- The port half of a drone's elevator. The starboard half has the drive and turns this one through a common rod.
- Datum: hinge axis and aircraft centre line.
- Rod: 4 mm round, on the hinge axis, carried in bushes outside this part. A pin of 1.5 × 12 mm crosses it 17.5 mm from the centre line.
- Fixed neighbours end at 14 mm and begin again at 300.2 mm. They are 16 mm deep at the hinge and 2 mm at the trailing edge, 50 mm behind it.
- The tailplane's skins end 5.5 mm ahead of the hinge, with inner faces 7 mm above and below it.
- Travel: ±25°.
- Hinge moment: 0.12 N m at 30 m/s.
- It sits far behind the centre of gravity, so every gram counts.
- 150 a year.

Low mass at the tail calls for a hollow piece, and a closed hollow wedge is hard to mould. Sintered PA12 gives it directly, with 0.9 mm walls and no tool. A 5 mm hole in each end lets the loose powder out.

The nose is an 8 mm radius about the hinge, so its gap to the skins, 0.9 mm at their inner corners, stays the same through ±25°. From there two faces close at 8° each to a trailing edge about 2 mm thick, level with the neighbours. The last 4 mm are solid, which protects the thin edge.

Ribs 6 mm thick close both ends and hold the rod in 4.1 mm holes, with room for glue. The cross pin passes through the middle of the inner rib, where there is solid material round it. At 0.12 N m it bears 0.12 / 0.004 = 30 N on each side of the rod. The part stops 0.5 mm short of the inner neighbour and 0.7 mm short of the outer one.

CAD program (CadQuery, mm):

```python
"""Port elevator."""

import math
import cadquery as cq

END_Y = 1385
SURFACE_WALL, END_RIB = 0.9, 6
TAIL_HALF = 8
TAIL_ROOT_X = 14
TAIL_TIP_X = 300
ELEVATOR_Y = 1335
ELEVATOR_ROD = 4
CROSS_PIN_HOLE = 1.55
CROSS_PIN_X = 17.5


def wedge(span, radius, chord, slope, inset=0.0):
    """A control surface along x about its hinge: a round nose, and two faces that close at their slope."""
    r = radius - inset
    a = math.radians(slope)
    height = r / math.cos(a)
    end = min(chord, (height - 0.75) / math.tan(a)) if inset else chord
    end_height = height - end * math.tan(a)
    return (
        cq.Workplane("YZ", origin=(span[0], 0, 0))
        .moveTo(r * math.sin(a), r * math.cos(a))
        .threePointArc((-r, 0), (r * math.sin(a), -r * math.cos(a)))
        .lineTo(end, -end_height)
        .lineTo(end, end_height)
        .close()
        .extrude(span[1] - span[0])
    )


ELEVATOR = (TAIL_HALF, END_Y - ELEVATOR_Y, 8)

span = (TAIL_ROOT_X + 0.5, TAIL_TIP_X - 0.5)
hollow = (span[0] + END_RIB, span[1] - END_RIB)

half = wedge(span, *ELEVATOR).cut(wedge(hollow, *ELEVATOR, SURFACE_WALL))

# the rod's bore, and a hole through both end ribs for the powder
half = half.cut(
    cq.Workplane("YZ", origin=(span[0], 0, 0))
    .circle((ELEVATOR_ROD + 0.1) / 2)
    .moveTo(14, 0)
    .circle(5 / 2)
    .extrude(span[1] - span[0])
)

# the cross pin's hole
half = half.cut(
    cq.Workplane("XY", origin=(CROSS_PIN_X, 0, 0))
    .circle(CROSS_PIN_HOLE / 2)
    .extrude(TAIL_HALF + 1, both=True)
)

result = half
```
